An electric actuator bolts on top of a valve; this part carries it. Heights are from the gland's top face, on which it stands.

- Actuator: ISO 5210 F10, face at 34, 125 mm across, 70 mm spigot 3 mm high, four M10 bolts on a 102 mm circle, at 45° to the pipe.
- Gland: top face 60 mm wide in the middle, 24 mm at its ends. A register, up to 45.1 mm across when coated, stands 6 mm high; inside it a 36 mm boss rises to 22.
- Two M10 socket screws, 38 mm either side of the stem and across the pipe, go down into threads that start at −12 and are 20 mm deep. Their heads are sealed over and must stay clear of the spigot.
- 63 Nm, and 15 kN upwards from the gland.
- Outdoors: rain that gets inside must run out.
- 3,000 a year.

This is a thick ring on a foot: 22 mm of ring above 12 mm of foot, in ductile iron, sand cast, turned on both sides and epoxy coated. The foot follows the gland's outline, so the clamp load passes straight down, and the ring's overhang leaves the actuator's bolts open from below.

The coat decides the fits. The spigot's recess is cut 70.9 mm across and ends at 70.1 to 70.4 mm. The 46 mm bore ends at 45.2 mm at the tightest, just over the register.

The screws' counterbores cut across the edge of the recess. They are 16.5 mm deep from the face, which puts a 10 mm head and 2.5 mm of sealant below the recess floor. A 45 mm screw then engages 15.5 mm.

Rain would collect round the gland's boss. A channel, 10 mm wide, is cast across the foot and opens above the register on both sides. It needs no core and no cutting.

The part in OpenSCAD (millimetres):

```openscad
// Actuator flange.

$fn = 96;

DRAFT = 2;
EDGE_R = 2;
COAT_MAX = 0.4;
FIT = 0.1;  // the least play of a register
NECK_D = 60;
LUG_D = 24;
TOP_SCREW_Y = 38;
LEAD_IN = 0.5;
TOP_D = 125;
TOP_T = 22;
TOP_R = 3;
TOP_BORE = 46;
TOP_PCD = 102;
TOP_HOLE = 12;
TOP_HOLES = 4;
CENTRING_H = 4;
CENTRING_R = 1;
CENTRING_D = 70 + 2 * COAT_MAX + FIT;  // takes the actuator's spigot, 70 f8 x 3, when coated
FOOT_H = 12;
DRAIN_W = 10;  // a channel cast across the foot lets rain and stem leakage out of the bore on both sides
TOP_H = FOOT_H + TOP_T;
CLEAR_D = 11;
SINK_D = 18;
PLUG_H = 12.5;
TOP_SINK = CENTRING_H + PLUG_H;
TOP_SCREWS = [[0, TOP_SCREW_Y], [0, -TOP_SCREW_Y]];
eps = 0.01;

// Points of an arc in n steps; first = 1 leaves out the start point.
function arc(centre, r, from, to, n = 8, first = 0) = [
    for (i = [first:n])
        let (a = from + (to - from) * i / n)
        centre + r * [cos(a), sin(a)]
];

// One half of the foot's plan, on the +y side of the drain, grown outwards:
// the gland's outline, parted by the drain.
function foot_plan(grow = 0) =
    let (
        turn = acos((NECK_D - LUG_D) / 2 / TOP_SCREW_Y),
        y = DRAIN_W / 2 + EDGE_R,
        reach = NECK_D / 2 - EDGE_R,
        x = sqrt(reach * reach - y * y),
        corner = asin(y / reach),
        neck_r = NECK_D / 2 + grow,
        lug_r = LUG_D / 2 + grow,
        edge_r = EDGE_R + grow
    )
    concat(
        arc([x, y], edge_r, -90, corner),
        arc([0, 0], neck_r, corner, 90 - turn, first = 1),
        arc([0, TOP_SCREW_Y], lug_r, 90 - turn, 90 + turn, n = 40),
        arc([0, 0], neck_r, 90 + turn, 180 - corner),
        arc([-x, y], edge_r, 180 - corner, 270, first = 1)
    );

// the disc
module disc() {
    rotate_extrude($fn = 144)
        polygon(concat(
            [[0, FOOT_H]],
            arc([TOP_D / 2 - TOP_R, FOOT_H + TOP_R], TOP_R, -90, 0),
            arc([TOP_D / 2 - TOP_R, TOP_H - TOP_R], TOP_R, 0, 90),
            [[0, TOP_H]]
        ));
}

// half of the foot, blended into the disc's underside
module half_foot() {
    blend_z = FOOT_H - EDGE_R;
    blend_x = blend_z * tan(DRAFT) + EDGE_R / cos(DRAFT);

    // each level is [growth of the plan, height]
    levels = concat(
        [[0, 0]],
        arc([blend_x, blend_z], EDGE_R, 180 - DRAFT, 90, n = 16),
        [[blend_x, FOOT_H + 1]]
    );
    n = len(foot_plan());
    top = (len(levels) - 1) * n;

    polyhedron(
        points = [for (l = levels) for (p = foot_plan(l[0])) [p[0], p[1], l[1]]],
        faces = concat(
            [[for (i = [0:n - 1]) i]],
            [[for (i = [n - 1:-1:0]) top + i]],
            [
                for (k = [0:len(levels) - 2], i = [0:n - 1])
                    let (a = k * n + i, b = k * n + (i + 1) % n)
                    each [[a, a + n, b + n], [a, b + n, b]]
            ]
        ),
        convexity = 4
    );
}

// the bore, rounded at the recess floor, and the centring recess
module bore() {
    floor_z = TOP_H - CENTRING_H;
    rotate_extrude($fn = 144)
        polygon(concat(
            [[0, -eps], [TOP_BORE / 2, -eps]],
            arc([TOP_BORE / 2 + CENTRING_R, floor_z - CENTRING_R], CENTRING_R, 180, 90),
            arc([CENTRING_D / 2 - CENTRING_R, floor_z + CENTRING_R], CENTRING_R, -90, 0),
            arc([CENTRING_D / 2 + CENTRING_R, TOP_H - CENTRING_R], CENTRING_R, 180, 90),
            [[CENTRING_D / 2 + CENTRING_R, TOP_H + eps], [0, TOP_H + eps]]
        ));
}

module through_hole(d) {
    translate([0, 0, -eps])
        cylinder(h = TOP_H + 2 * eps, d = d);
}

// A 90 degree countersink that widens a hole by LEAD_IN at the top face.
module lead_in(d) {
    h = d / 2 + LEAD_IN + eps;
    translate([0, 0, TOP_H + eps - h])
        cylinder(h = h, r1 = 0, r2 = h);
}

difference() {
    union() {
        disc();
        for (a = [0, 180])
            rotate(a)
                half_foot();
    }

    bore();

    // the actuator's bolts and the sunk screws, with their lead-ins
    for (i = [0:TOP_HOLES - 1])
        rotate(180 / TOP_HOLES + i * 360 / TOP_HOLES)
            translate([TOP_PCD / 2, 0, 0]) {
                through_hole(TOP_HOLE);
                lead_in(TOP_HOLE);
            }

    for (p = TOP_SCREWS)
        translate(p) {
            through_hole(CLEAR_D);
            translate([0, 0, TOP_H - TOP_SINK])
                cylinder(h = TOP_SINK + eps, d = SINK_D);
            lead_in(SINK_D);
        }
}
```
